Hinge pin for the end of a seat-lift arm; the same pin serves the seat's hinge and the lift link.

Two steel lugs, each 8 mm thick, stand with their inner faces 20 mm either side of the middle plane. Both have reamed 12 mm holes, chamfered 0.5 mm at each mouth. Between them turns a 19 mm thick steel member with two flanged, PTFE-lined bushes of 12 mm bore. Loose spacers fill the remaining width. The welded lugs may scatter a little in width.

The design load is 5.8 kN across the pin, at its middle. The member swings up to 70° and back at every rise. The lugs' holes must not wear, and a technician must be able to take the pin out from one side. The area is wiped with disinfectant. 1,200 a year.

Wear decides the fit: the pin must turn in the bushes and stand still in the lugs. Under its head I leave a seat 12.04 mm in diameter and 4.5 mm long, which presses into one lug. The rest is ground to 11.97 mm, so it slides through the other lug and runs in the bushes.

The lugs measure 56 mm over their outer faces. The circlip's groove starts at 57 mm, which gives 1 mm for the scatter of the welded pair. The 18 mm head stops the pin on the other side. With the circlip off, it drives out from the groove's end.

Each lug takes 2.9 kN. With lug centres 24 mm from the middle and the load spread over 19 mm, bending is 2,900 × (24 − 4.75) = 56 N·m, or about 330 MPa. That is too near the yield of plain structural steel. So I turn the pin from 42CrMo4, quenched and tempered, and grind it. Plain blackening would rust under the disinfectant, and rust would wear the bushes' lining. So the ground pin is nitrocarburised and then oxidised, which leaves it black, hard enough for the bushes and far slower to rust. Grinding allows for the few micrometres that this adds: 12.04 and 11.97 mm are the finished sizes.

The model, in build123d:

```python
"""Lug pin, along z. z = 0 is under its head, at one lug's outer face, 28 mm from the middle plane between the lugs; the shank runs toward +z."""

import math
from build123d import *

PLATE_T = 8
THIN_T = 5
LUG_X = 24
DRAG_X = 13.5
PIN_FIT = 11.97
PIN_HEAD = (18, 2.5)
CLIP_GROOVE = (11.5, 1.1)
LEAD_IN = 0.5
PIN_SEAT = (12.04, 4.5)  # under a pin's head; it is pressed into its plate, so the pin turns only in its bushes
FORK_PLAY, LINK_PLAY = 1, 0.3  # room before the circlip: 1 at welded lugs like these; 0.3 is for shorter pins, not this one


def rounded(corners):
    """A face through corners (u, v) or (u, v, radius)."""
    points = [Vector(c[0], c[1]) for c in corners]
    ends, edges = [], []
    for k, corner in enumerate(corners):
        a, b = (points[k - 1] - points[k]).normalized(), (points[(k + 1) % len(points)] - points[k]).normalized()
        radius, half = (*corner, 0)[2], math.radians(a.get_angle(b)) / 2
        ends.append([points[k] + way * radius / math.tan(half) for way in (a, b)] if radius else [points[k]] * 2)
        if k:
            edges.append(Edge.make_line(ends[k - 1][1], ends[k][0]))
        if radius:
            edges.append(Edge.make_three_point_arc(ends[k][0], points[k] + (a + b).normalized() * radius * (1 / math.sin(half) - 1), ends[k][1]))
    face = Face(Wire([*edges, Edge.make_line(ends[-1][1], ends[0][0])]))
    return face if face.normal_at().Z > 0 else -face


def pin_play(grip):
    return FORK_PLAY if grip > SHORT_GRIP else LINK_PLAY


def pin_section(grip):
    r, groove, start, head, high = PIN_FIT / 2, CLIP_GROOVE[0] / 2, grip + pin_play(grip), PIN_HEAD[0] / 2, PIN_HEAD[1]
    stop = start + CLIP_GROOVE[1]
    end, seat, length = stop + 1.4, PIN_SEAT[0] / 2, PIN_SEAT[1]
    return [(0, -high), (head - 0.5, -high), (head, 0.5 - high), (head, 0), (seat, 0, LEAD_IN), (seat, length), (r, length + LEAD_IN), (r, start), (groove, start), (groove, stop), (r, stop), (r, end - 0.5), (r - 0.5, end), (0, end)]


LUG_GRIP = 2 * LUG_X + PLATE_T
SHORT_GRIP = 2 * DRAG_X + THIN_T
profile = pin_section(LUG_GRIP)

with BuildPart() as part:
    with BuildSketch(Plane.XZ):
        add(rounded(profile))
    revolve(axis=Axis.Z)

result = part.part
```
